The right foot of a walking toy needs a chassis inside its plastic shell. Datum: floor under the robot's middle, x to its left, y back, z up; the foot's middle is x −23.1.

It carries, on cross pins:
- two rollers, 35.8 mm long, on 2 mm pins at (y −29 and 36, z 6.25). Each has two rubber rings, 12.5 mm outside and 2.5 mm thick, 12.6 mm either side of the middle, which must not creep off their seats, whose outer ends lie 14.4 mm from the middle;
- two pawls on 2 mm pins at (−25 and 40, 15.15);
- the leg and its link, on 3 mm pins at (−15 and 5, 24).

The shell's inner walls stand 20.2 mm either side of the middle, and at y −40 and 44. Above z 13 at the toe and z 17 at the heel they slope inward, to y −34 and 28.7 at z 27.6. Its two screw bosses end at z 27.6, at x −36, y −19.2 and 14; 2.6 mm screws come from below, heads 4.9 mm. A notch in the toe, up to z 7.3, should look closed.

One pin may bring 60 N. 50,000 a year.

Six cross pins must stay parallel, and that asks for two stiff cheeks pierced in one tool. A progressive die makes them from one piece of 0.5 mm DC01 steel, bent up from a flat floor. Even if one cheek takes the full 60 N, a 3 mm pin bears on it with 60/(3 × 0.5) = 40 MPa and a 2 mm pin with 60/(2 × 0.5) = 60 MPa; DC01 yields at 140 MPa or more. Holes are 2.15 mm for the small pins and 3.1 mm for the large.

The cheeks are 37.6 mm apart outside and 36.6 mm inside, which leaves the rollers 0.8 mm of end play. The floor lies at z 2.6, so the rings reach through it. The openings are 30.2 mm wide and pass each ring with about 1.25 mm at its outer side, so a creeping ring meets steel before it leaves its seat.

The outer cheek folds over into a shelf at z 27.6 for the shell's screws, and 5.2 mm holes in the floor let them and the driver through. A front lip, up to z 8.6, closes the toe notch. Blackening hides it.

The model, in CadQuery:

```python
"""Right sole."""

import math
import cadquery as cq

SCREW_HEAD = 4.9
CLEAR_D = 2.9
ANKLE_Z = 24
PIVOT_Y = -15
LINK_Y = 5
ROD_D = 3
PIN_D = 2
PIN_PLAY = 0.1
FOOT_IN = 1.2
FOOT_OUT = 45
FOOT_WALL = 1.5
TOE = -41.5
HEEL = 45.5
FOOT_MID = (FOOT_IN + FOOT_OUT) / 2
SOLE_T, SOLE_Z, SOLE_HALF, SOLE_SHELF, SOLE_WINDOW = 0.5, 2.6, 18.8, 27.6, (-20, 27)
SOLE_SCREWS, SHELF_Y = [(36, -19.2), (36, 14)], (-23.5, 19)
ROLLER_Y = (-29, 36)
TYRE_BORE = 7.5
TYRE_CORD = 2.5
TYRE_AT = 12.6
AXLE_Z = TYRE_BORE / 2 + TYRE_CORD
PAWL_AT = (4, 8.9)


def window(plane, u0, u1, v0, v1, r, length):
    """A cutter for a rectangular window with corners of radius r."""
    return (
        cq.Workplane(plane)
        .center((u0 + u1) / 2, (v0 + v1) / 2)
        .rect(u1 - u0, v1 - v0)
        .extrude(length)
        .edges("|Z" if plane == "XY" else "|X")
        .fillet(r)
    )


def bend(plane, origin, hinge, way, t, r, length):
    """A quarter bend of a sheet around a hinge; way gives the signs of its quadrant."""
    (u, v), (su, sv), k = hinge, way, math.sqrt(0.5)
    outer = r + t
    return (
        cq.Workplane(plane, origin=origin)
        .moveTo(u + su * outer, v)
        .threePointArc((u + su * outer * k, v + sv * outer * k), (u, v + sv * outer))
        .lineTo(u, v + sv * r)
        .threePointArc((u + su * r * k, v + sv * r * k), (u + su * r, v))
        .close()
        .extrude(length)
    )


ANKLE_PINS = [(PIVOT_Y, ANKLE_Z), (LINK_Y, ANKLE_Z)]
FOOT_PINS = [*((y, AXLE_Z) for y in ROLLER_Y), *((y + PAWL_AT[0], AXLE_Z + PAWL_AT[1]) for y in ROLLER_Y)]


def make_left_sole():  # only its front lip shows
    t, r = SOLE_T, SOLE_T
    x0, x1, foot = FOOT_MID - SOLE_HALF + t + r, FOOT_MID + SOLE_HALF - t - r, SOLE_Z + t + r
    w0, w1 = FOOT_MID - TYRE_AT - TYRE_CORD, FOOT_MID + TYRE_AT + TYRE_CORD
    front, rear, lip, shelf = TOE + 3.4, HEEL - 2.5, TOE + FOOT_WALL + 0.5 + t + r, SOLE_SHELF - t - r
    notch = ROLLER_Y[1] - 6.1

    # floor
    sole = (
        cq.Workplane("XY", origin=(0, 0, SOLE_Z))
        .polyline([
            (x0, front), (x0 + 0.6, front), (x0 + 0.6, lip), (x1 - 0.6, lip), (x1 - 0.6, front), (x1, front),
            (x1, rear), (w1, rear), (w1, notch), (w0, notch), (w0, rear), (x0, rear),
        ])
        .close()
        .extrude(t)
        .edges("|Z")
        .edges(cq.selectors.BoxSelector((w0 - 1, rear - 1, 0), (w1 + 1, rear + 1, foot)))
        .fillet(0.5)
        .edges("|Z")
        .edges(cq.selectors.BoxSelector((w0 - 1, notch - 1, 0), (w1 + 1, notch + 1, foot)))
        .fillet(1)
        .cut(window("XY", w0, w1, ROLLER_Y[0] - 6.1, ROLLER_Y[0] + 6.1, 1, foot))
        .cut(window("XY", w0, SOLE_SCREWS[0][0] - 4.8, *SOLE_WINDOW, 3, foot))
        .cut(window("XY", FOOT_MID, w1, SOLE_SCREWS[0][1] + 4.4, SOLE_SCREWS[1][1] - 4.4, 3, foot))
        .cut(cq.Workplane("XY").pushPoints(SOLE_SCREWS).circle((SCREW_HEAD + 0.3) / 2).extrude(foot))
    )

    # front lip
    width = x1 - x0 - 1.2
    tongue = (
        cq.Workplane("XY", origin=(x0 + 0.6, lip - t - r, foot))
        .box(width, t, 5, centered=False)
        .edges("|Y and >Z")
        .fillet(1)
    )
    sole = sole.union(bend("YZ", (x0 + 0.6, 0, 0), (lip, foot), (-1, -1), t, r, width)).union(tongue)

    # cheeks
    for way, x, outside, high in ((-1, x0, x0 - t - r, ANKLE_Z + 3.5), (1, x1, x1 + r, shelf)):
        cheek = (
            cq.Workplane("YZ", origin=(outside, 0, 0))
            .polyline([
                (front, foot), (rear, foot), (rear, foot + 13),
                (SHELF_Y[1], high), (SHELF_Y[0], high), (front, foot + 10),
            ])
            .close()
            .extrude(t)
            .edges("|X")
            .edges(">Y or <Y")
            .edges("not <Z")
            .fillet(1)
        )
        sole = sole.union(bend("XZ", (0, rear, 0), (x, foot), (way, -1), t, r, rear - front)).union(cheek)
    sole = (
        sole.cut(cq.Workplane("YZ").pushPoints(FOOT_PINS).circle((PIN_D + 0.15) / 2).extrude(FOOT_OUT))
        .cut(cq.Workplane("YZ").pushPoints(ANKLE_PINS).circle((ROD_D + PIN_PLAY) / 2).extrude(FOOT_OUT))
        .cut(window("YZ", *SOLE_WINDOW, foot + 2.5, foot + 13.4, 3, FOOT_OUT))
    )

    # shelf with two screw lugs
    (y0, y1), lug, deep = SHELF_Y, 9, 8.3
    top = (
        cq.Workplane("XY", origin=(0, 0, SOLE_SHELF - t))
        .polyline([
            (x1, y0), (x1, y1), (x1 - deep, y1), (x1 - deep, y1 - lug),
            (x1 - 2, y1 - lug), (x1 - 2, y0 + lug), (x1 - deep, y0 + lug), (x1 - deep, y0),
        ])
        .close()
        .extrude(t)
        .edges("|Z")
        .edges("not >X")
        .fillet(1.5)
        .cut(cq.Workplane("XY").pushPoints(SOLE_SCREWS).circle(CLEAR_D / 2).extrude(SOLE_SHELF + 1))
    )
    return sole.union(bend("XZ", (0, y1, 0), (x1, shelf), (1, 1), t, r, y1 - y0)).union(top)


piece = make_left_sole()

result = piece.mirror("YZ")
```
